- Closes the front of a thrust bearing's oil bath round a turning shaft. In front of it lies an open space with grit and dripping water.
- The bearing, 170 mm across, goes in first through the same opening.
- Datum: a shoulder in the housing. From there the bore is 176 mm; behind it, 170 mm.
- A spigot of the next housing enters the bore and ends 24 mm from the shoulder.
- Shaft: a hardened 110 mm track, up to 102 rpm.
- Shaft seal: a standard lip seal 110 x 130 x 12. Outer seal: an O-ring 171 x 3.
- The oil stands 60 mm below the shaft's axis, so the outer joint lies in oil.
- No pressure and no outside force.
- Made 120 times a year.

The opening must pass a 170 mm bearing, yet end up sealed on a 110 mm shaft. So a loose ring goes in after the bearing. It is turned from C45 tube, which saves boring out the middle.

It needs no screws. It lies between the housing's shoulder and the next housing's spigot, 23.8 mm long in a 24 mm gap. The 0.2 mm of play lets the two housings close on each other and not on the ring.

The outside is 175.95 mm, a sliding fit in the 176 mm bore. At its bottom the joint lies 28 mm under the oil, so it has an O-ring in a groove 4 mm wide and 2.4 mm deep, which presses the 3 mm cord by a fifth.

The lip seal is pressed into a 130 mm seat, 12.5 mm deep, from the oil side. In front of it the bore narrows to 112 mm. That edge stops the seal, and leaves grit only a 1 mm gap round the shaft.

The front face has two blind M8 threads, 12 mm deep, opposite each other on a 150 mm circle. Without them there would be nothing to pull the ring out by when the lip seal is worn: it lies inside the bore, its O-ring holds it there, and the gap round the shaft is only 1 mm. With the next housing off, two screws in these threads draw it out. They are blind because a through hole would let the oil past both seals.

CAD program (build123d, mm):

```python
"""Seal ring. x runs forward along the shaft's axis; the housing's shoulder is at x = 110."""

import math
from build123d import *

X, Y, Z = Vector(1, 0, 0), Vector(0, 1, 0), Vector(0, 0, 1)
CUT = Mode.SUBTRACT
PLAY = 0.05


def both(half, centre=0):
    return (centre - half, centre + half)


def mid(pair):
    return (pair[0] + pair[1]) / 2


SEALS = {"input": (50, 68, 8), "output": (90, 110, 12), "thrust": (110, 130, 12), "knife": (30, 42, 7)}
END_PLAY = 0.2
CORD_GROOVE = (4, 2.4)
SEAL_RING_X, SEAL_RING_D = (110, 134), 176
PULL_TAP, PULL_CIRCLE = (8, 12), 150  # two M8 threads to draw the ring out by; blind, to keep the oil in


def outline(points):
    """A face through (u, v) or (u, v, corner radius)."""
    corners = []
    for k, point in enumerate(points):
        here, before, after = (Vector(*p[:2]) for p in (point, points[k - 1], points[(k + 1) % len(points)]))
        if len(point) < 3 or not point[2]:
            corners.append((here, None, here))
            continue
        a, b = (before - here).normalized(), (after - here).normalized()
        half = math.acos(a.dot(b)) / 2
        reach = point[2] / math.tan(half)
        corners.append((here + a * reach, here + (a + b).normalized() * (point[2] / math.sin(half) - point[2]), here + b * reach))
    edges = []
    for (start, crown, end), following in zip(corners, corners[1:] + corners[:1]):
        if crown is not None:
            edges.append(Edge.make_three_point_arc(start, crown, end))
        if (following[0] - end).length > 1e-6:
            edges.append(Edge.make_line(end, following[0]))
    return Face(Wire(edges))


def rect(us, vs, r=0):
    return outline([(us[0], vs[0], r), (us[1], vs[0], r), (us[1], vs[1], r), (us[0], vs[1], r)])


def turned(profile, axis="X", at=(0, 0, 0), mode=Mode.ADD):
    """Revolves a profile of (place along the axis, radius)."""
    along, out = {"X": (X, Y), "Y": (Y, Z), "Z": (Z, X)}[axis]
    revolve(outline(profile).moved(Plane(origin=at, x_dir=along, z_dir=along.cross(out)).location), Axis(at, along), mode=mode)


def stepped(start, *steps, lead=0):
    """The profile of a shaft from start: steps of (diameter, end), with a chamfer at both ends."""
    points, place = [], start
    for d, end in steps:
        points += [(place, d / 2), (end, d / 2)]
        place = end
    if lead:
        points = [(start, points[0][1] - lead), (start + lead, points[0][1]), *points[1:-1], (place - lead, points[-1][1]), (place, points[-1][1] - lead)]
    return [(start, 0), *points, (place, 0)]


def bored(start, *steps, lead=1):
    """The profile of a stepped bore, with a lead-in at both mouths."""
    _, (_, first), *between, (end, last), _ = stepped(start, *steps)
    return [(start, 0), (start, first + lead), (start + lead, first), *between, (end - lead, last), (end, last + lead), (end, 0)]


def ring_groove(d, span, depth):
    """Round a diameter about x."""
    revolve(rect(span, both(depth, d / 2)), Axis.X, mode=CUT)


shaft, seal, width = SEALS["thrust"]
start, end = SEAL_RING_X[0], SEAL_RING_X[1] - END_PLAY
with BuildPart() as part:
    turned(stepped(start, (SEAL_RING_D - PLAY, end), lead=1))
    ring_groove(SEAL_RING_D, both(CORD_GROOVE[0] / 2, mid(SEAL_RING_X)), CORD_GROOVE[1])
    turned(bored(start, (seal, start + width + 0.5), (shaft + 2, end), lead=0.5), mode=CUT)
    for y in both(PULL_CIRCLE / 2):
        turned(stepped(end - PULL_TAP[1], (PULL_TAP[0], end)), at=(0, y, 0), mode=CUT)

result = part.part
```
